This gear sits on the servo motor that rolls a welding robot's forearm, and drives a 92-tooth spur gear of module 1 whose axis is 68 mm away. Measured from the motor's face, the large gear's teeth lie between 20 and 30 mm, and the motor's 14 mm keyed shaft has its shoulder at 18 mm and its end, with an M5 thread, at 30 mm. The motor must come out with the gear on it through its own 50 mm seat; the gear runs in grease at up to 4,200 rpm, passes 0.8 N·m at peak, should add little backlash, and is needed 1,000 times a year.

Centre distance and mating gear give the tooth count: 2 × 68 − 92 = 44. The tips then measure 46 mm, which passes the 50 mm motor seat with 2 mm all round.

I make the gear 13 mm wide, from the shaft's shoulder at 18 mm to 31 mm. It overlaps the mating teeth at both ends, so small axial errors don't shorten the contact. It also stands 1 mm past the shaft's end, so a washer and M5 screw clamp the gear and not the shaft. A 5 mm keyway carries the torque.

The tooth force is only 0.8 / 0.022 = 36 N, so wear and accuracy matter more than strength. The blank is turned from heat-treated 42CrMo4 and its bore ground. The teeth are finish-hobbed last, 0.02 mm thinner than nominal, which keeps this gear's share of the backlash to that amount.

The model, in build123d:

```python
"""J4 pinion. z = 0 is its end at the shaft's shoulder, 18 mm from the motor's face, and z points away from the motor."""

import math
from collections import namedtuple
from build123d import *

BEARING_PRESS = 0.014
SLOT_PLAY = (0.5, 0.01)  # of a dowel, each way along its slot and across it
PITCH = {3: 0.5, 4: 0.7, 5: 0.8, 6: 1, 8: 1.25, 10: 1.5}
CLEAR = {3: 3.4, 4: 4.5, 5: 5.5, 6: 6.6, 8: 9, 10: 11}
GLAND = (2, 1.2)  # width and depth of an O-ring's groove
KEY = {8: (2, 1), 14: (5, 2.3), 19: (6, 2.8)}  # DIN 6885: width, and depth in the hub
Motor = namedtuple("Motor", "side corner length flange pilot pilot_h pcd screw cap_d cap_h shaft shoulder tip end_screw")
MOTOR_62 = Motor(62, 20, 168, 8, 50, 5, 70, 5, 76, 36, 14, 18, 30, 5)
Hollow = namedtuple("Hollow", "case_d case spigot_d pcd out_d out_from face out_pcd screw screws pilot shaft_d bore tail shaft_pcd")
WAVE32 = Hollow(115, 26, 85, 100, 142, 27, 50, 132, 5, 12, 100, 45, 36, 14, 40.5)
MODULE = 1
BACKLASH = 0.02  # of each gear: its teeth are thinner than nominal by this much
GEAR_WIDTH = 8
PINION_TEETH = 27  # every pinion comes out with its motor, through the motor's seat
J4_TEETH = (44, 92)
J5_IDLER_TEETH = 60
J5_GEAR_TEETH = 43
J6_IDLER_TEETH = 39
J4_PINION_WIDTH = 13
J4_GEAR_WIDTH = 10
J4_GEAR_GRIP = 18
IDLER_SEAT = 22 - BEARING_PRESS
J4_SEAL = (52, 62, 7)
TUBE_D = (21, 25)
SIDES = {"+X": (1, 0, 0), "-X": (-1, 0, 0), "+Y": (0, 1, 0), "-Y": (0, -1, 0), "+Z": (0, 0, 1), "-Z": (0, 0, -1)}


def across(axis, level):
    """The sketch plane square to an axis. Its coordinates are (y, z), (x, z) or (x, y)."""
    return {"X": Plane.YZ.offset(level), "Y": Plane.XZ.offset(-level), "Z": Plane.XY.offset(level)}[axis[-1]]


def spot(side, at, level):
    """A place on a face, with its z pointing out of that side."""
    plane = across(side, level)
    return Plane(plane.from_local_coords(at), plane.x_dir, SIDES[side]).location


def polar(radius, angle, at=(0, 0)):
    return at[0] + radius * math.cos(math.radians(angle)), at[1] + radius * math.sin(math.radians(angle))


def ring(pcd, count, start=0, at=(0, 0)):
    return [polar(pcd / 2, start + 360 * k / count, at) for k in range(count)]


def rect(u0, u1, v0, v1, radius=0):
    return [(u0, v0, radius), (u1, v0, radius), (u1, v1, radius), (u0, v1, radius)]


def outline(corners):
    """The face inside corners (u, v) or (u, v, radius)."""
    points, edges, ends = [Vector(*c[:2]) for c in corners], [], []
    for k, (here, corner) in enumerate(zip(points, corners)):
        back, on = (points[k - 1] - here).normalized(), (points[(k + 1) % len(points)] - here).normalized()
        radius, half = (corner[2] if len(corner) > 2 else 0), math.radians(back.get_angle(on)) / 2
        leg = radius / math.tan(half)
        ends.append((here + back * leg, here + (back + on).normalized() * (radius / math.sin(half) - radius) if radius else None, here + on * leg))
    for (start, middle, end), (after, _, _) in zip(ends, ends[1:] + ends[:1]):
        if middle is not None:
            edges.append(Edge.make_three_point_arc(start, middle, end))
        if (after - end).length > 1e-6:
            edges.append(Edge.make_line(end, after))
    return Face(Wire(edges))


def prism(axis, corners, start, end):
    return Solid.extrude(across(axis, start) * outline(corners), Vector(SIDES["+" + axis[-1]]) * (end - start))


def turned(profile):
    """The solid of revolution about z of corners (radius, z)."""
    return Solid.revolve(Plane.XZ * outline(profile), 360, Axis.Z)


Pocket = namedtuple("Pocket", "name corners top floor")
Bore = namedtuple("Bore", "name d top floor at lead", defaults=((0, 0), 0))  # with a lead-in chamfer it is an H7 seat
Groove = namedtuple("Groove", "name d top at")  # for an O-ring, d across outside
Drilled = namedtuple("Drilled", "name d points top depth")
Sunk = namedtuple("Sunk", "name d points top depth")
Tapped = namedtuple("Tapped", "name d points top depth fine", defaults=(0,))  # fine: the pitch, if it isn't the coarse one
Reamed = namedtuple("Reamed", "name d points top depth")
Slot = namedtuple("Slot", "name d at toward top depth")  # for a dowel that only clocks the piece: it points toward the dowel or pilot that locates it
Lead = namedtuple("Lead", "name d top floor at lead")  # a lead-in at the far end of a seat
POINT = math.tan(math.radians(20))


def turned_by(corners, angle, at=(0, 0)):
    return [(*polar(v, angle + 90, polar(u, angle, at)), *r) for u, v, *r in corners]


def slot_corners(slot):
    (half, r), (u, v) = [slot.d / 2 + play for play in SLOT_PLAY], slot.at
    return turned_by(rect(-half, half, -r, r, r), math.degrees(math.atan2(slot.toward[1] - v, slot.toward[0] - u)), slot.at)


def pitch_of(thread):
    return thread.fine or PITCH[thread.d]


def pilot_hole(hole):
    """Diameter and full depth of the drill that goes first."""
    if isinstance(hole, Tapped):
        return round(hole.d - pitch_of(hole) + 0.001, 1), hole.depth + 2 * pitch_of(hole)
    return (hole.d - 0.2, hole.depth + 1) if isinstance(hole, Reamed) else (hole.d, hole.depth)


def removed(side, cut):
    """The solids that one feature takes away."""
    if isinstance(cut, Pocket):
        return [prism(side, cut.corners, cut.floor, cut.top)]
    if isinstance(cut, Slot):
        return [prism(side, slot_corners(cut), cut.top - sum(SIDES[side]) * cut.depth, cut.top)]
    r = cut.d / 2
    if isinstance(cut, Groove):
        return [spot(side, cut.at, cut.top) * turned(rect(r - GLAND[0], r, -GLAND[1], 0))]
    if isinstance(cut, (Bore, Lead)):
        depth = abs(cut.top - cut.floor)
        mouth = [(r, -cut.lead), (r + cut.lead, 0)] if cut.lead else [(r, 0)]
        return [spot(side, cut.at, cut.top) * turned([(0, 0), (0, -depth), (r, -depth), *mouth])]
    d, depth = pilot_hole(cut)
    step = [(d / 2, -cut.depth), (r, -cut.depth)] if d < cut.d else []
    hole = turned([(0, 0), (0, -depth - (0 if isinstance(cut, Sunk) else POINT * d / 2)), (d / 2, -depth), *step, (r, 0)])
    return [spot(side, at, cut.top) * hole for at in cut.points]


def machine(cuts):
    """Takes the listed features out of the part that is being built."""
    for side, features in cuts.items():
        add([solid for cut in features for solid in removed(side, cut)], mode=Mode.SUBTRACT)


def gear_face(teeth):
    """Involute teeth of 20 degrees, the first on the x axis."""
    pitch = MODULE * teeth / 2
    base, root, tip = pitch * math.cos(math.radians(20)), pitch - 1.25 * MODULE, pitch + MODULE
    involute = lambda r: math.degrees(math.sqrt((r / base) ** 2 - 1) - math.acos(base / r))
    half = lambda r: 90 / teeth - math.degrees(BACKLASH / 2 / pitch) + involute(pitch) - involute(max(r, base))
    radii, edges = (root, pitch, tip), []
    for k in range(teeth):
        at = 360 * k / teeth
        up, down = [[polar(r, at + way * half(r)) for r in radii] for way in (-1, 1)]
        edges += [Edge.make_three_point_arc(*up), Edge.make_line(up[2], down[2]), Edge.make_three_point_arc(*down[::-1]),
                  Edge.make_line(down[0], polar(root, at + 360 / teeth - half(root)))]
    return Face(Wire(edges))


def keyed_blank(teeth, width, bore):
    tip = MODULE * (teeth / 2 + 1)
    return [(bore / 2 + 0.4, 0), (tip, 0), (tip, width), (bore / 2, width), (bore / 2, 0.4)]


def idler_blank(teeth):
    """The bore takes a 608 bearing against a lip."""
    tip = MODULE * (teeth / 2 + 1)
    return [(11.4, 0), (tip, 0), (tip, GEAR_WIDTH), (9.8, GEAR_WIDTH), (9.8, 7), (IDLER_SEAT / 2, 7), (IDLER_SEAT / 2, 0.4)]


def keyway(bore, start, end, play=0):
    width, depth = KEY[bore]
    return prism("Z", rect(0, bore / 2 + depth - 5 * play, play / 2 - width / 2, width / 2 - play / 2), start, end)


def spur_gear(teeth, blank, bore=None, cuts=None):
    with BuildPart() as gear:
        extrude(gear_face(teeth), max(z for _, z in blank), dir=(0, 0, 1), both=True)
        tip = max(r for r, _ in blank)
        add(turned([(r + (r == tip), z) for r, z in blank]), mode=Mode.INTERSECT)
        if bore:
            add(keyway(bore, 0, 20), mode=Mode.SUBTRACT)
        machine(cuts or {})
    return gear.part


J4_GEAR_TIP = MODULE * (J4_TEETH[1] / 2 + 1)
J4_GEAR_BORE = TUBE_D[1] / 2 + 0.5
J4_GEAR_RIM = -8  # the lip seal runs on this rim, and keeps bore and screws dry
GEARS = {
    "Wrist pinion": (PINION_TEETH, keyed_blank(PINION_TEETH, GEAR_WIDTH, 8), 8),
    "J5 gear": (J5_GEAR_TEETH, keyed_blank(J5_GEAR_TEETH, GEAR_WIDTH, 8), 8),
    "J4 pinion": (J4_TEETH[0], keyed_blank(J4_TEETH[0], J4_PINION_WIDTH, MOTOR_62.shaft), MOTOR_62.shaft),
    "J5 idler": (J5_IDLER_TEETH, idler_blank(J5_IDLER_TEETH)),
    "J6 idler": (J6_IDLER_TEETH, idler_blank(J6_IDLER_TEETH)),
    "J4 gear": (J4_TEETH[1], [(J4_GEAR_BORE, 0), (23.5, 0), (23.5, J4_GEAR_RIM), (J4_SEAL[0] / 2 - 0.7, J4_GEAR_RIM), (J4_SEAL[0] / 2, J4_GEAR_RIM + 1.5), (J4_SEAL[0] / 2, 0),
                              (J4_GEAR_TIP, 0), (J4_GEAR_TIP, J4_GEAR_WIDTH), (26.5, J4_GEAR_WIDTH), (26.5, J4_GEAR_GRIP + 3), (23, J4_GEAR_GRIP + 3),
                              (WAVE32.shaft_d / 2, J4_GEAR_GRIP + 2.5), (WAVE32.shaft_d / 2, J4_GEAR_GRIP), (J4_GEAR_BORE, J4_GEAR_GRIP)], None,
                {"-Z": [Drilled("to the hollow shaft", CLEAR[3], ring(WAVE32.shaft_pcd, 4), 0, J4_GEAR_GRIP + 1)]})}

result = spur_gear(*GEARS['J4 pinion'])
```
